A coreless motor drives a toy's propeller through this small gear, at 28,000 rpm and up to about 1.4 mN·m. The motor's knurled shaft is 1 mm across and stands 4.5 mm out of its face. The mating wheel has 36 teeth of module 0.3 and 20 degrees with a shift of -0.4, a tip diameter of 11.2 mm and centres 6.75 mm away; its teeth lie 1.8 to 3.6 mm from the motor's face. Motor and gear are pushed together through a 4 mm hole that ends 0.6 mm from that face, and a cover's floor is 5.6 mm from it. The ratio is 4:1, the quantity 200,000 a year, and no one checks the gear's position on the shaft.

Nine teeth follow from the ratio. A shift of +0.4 moves the root circle out to 2.04 mm, which leaves 0.55 mm of nylon over the bore instead of 0.43; with a press fit inside, that matters. The tips reach 3.4 mm and pass the 4 mm hole.

The bore is 0.94 mm, 0.06 tight on the knurl, and 3.2 mm deep, so the gear is 3.8 mm long although the wheel's face is only 1.8. The extra length is grip. A 0.6 mm closed end stops on the shaft's tip, so pressing it home sets its position, and the teeth cover the wheel's full face.

It is injection moulded with teeth and bore in the same tool half, so they run true, and gated in the middle of the closed end, which avoids a knit line along the bore.

CAD program (build123d, mm):

```python
"""Pinion."""

import functools
import math
from build123d import *

MODULE = 0.3
PINION_TEETH = 9
SHIFT = 0.4
BACKLASH = 0.12
PRESSURE_ANGLE = 20
ROOT_ROUND = MODULE / 3
DEDENDUM = 1.5
MOTOR_SHAFT_D = 1
PINION_H, PINION_END, PINION_ADDENDUM, PINION_PRESS = 3.8, 0.6, 0.8, 0.06  # its closed end stops on the motor's shaft


def polar(radius, angle, z=0):
    return Vector(radius * math.cos(math.radians(angle)), radius * math.sin(math.radians(angle)), z)


def gear_outline(teeth, shift, addendum):
    """Involute teeth; the first points along +x."""
    pitch, alpha = MODULE * teeth / 2, math.radians(PRESSURE_ANGLE)
    base, tip, root = pitch * math.cos(alpha), pitch + MODULE * (addendum + shift), pitch - MODULE * (DEDENDUM - shift)
    thickness = MODULE * (math.pi / 2 + 2 * shift * math.tan(alpha)) - BACKLASH / 2

    def half_angle(radius):
        roll = math.acos(min(base / radius, 1))
        return math.degrees(thickness / (2 * pitch) + math.tan(alpha) - alpha - math.tan(roll) + roll)

    radii = [root, *(base + (tip - base) * k / 4 for k in range(5))]
    with BuildSketch() as sketch:
        with BuildLine():
            for k in range(teeth):
                middle, step = 360 * k / teeth, 360 / teeth
                for side in (-1, 1):
                    Line([polar(r, middle + side * half_angle(r)) for r in radii[:2]])
                    Spline([polar(r, middle + side * half_angle(r)) for r in radii[1:]])
                ThreePointArc(polar(tip, middle - half_angle(tip)), polar(tip, middle), polar(tip, middle + half_angle(tip)))
                ThreePointArc(polar(root, middle + half_angle(root)), polar(root, middle + step / 2), polar(root, middle + step - half_angle(root)))
        make_face()
        fillet(sketch.vertices().group_by(lambda corner: round(Vector(corner).length, 2))[0], ROOT_ROUND)
    return sketch.sketch


@functools.cache
def make_pinion():
    """Nylon, with its bore as moulded, pressed home on the motor's knurled shaft. Origin on the outside of the closed end, 5.1 mm from the motor's face; z points to the motor."""
    with BuildPart() as part:
        with BuildSketch():
            add(gear_outline(PINION_TEETH, SHIFT, PINION_ADDENDUM))
        extrude(amount=PINION_H)
        with Locations((0, 0, PINION_H)):
            CounterSinkHole((MOTOR_SHAFT_D - PINION_PRESS) / 2, MOTOR_SHAFT_D / 2 + 0.1, PINION_H - PINION_END, 60)
    return part.part


result = make_pinion()
```
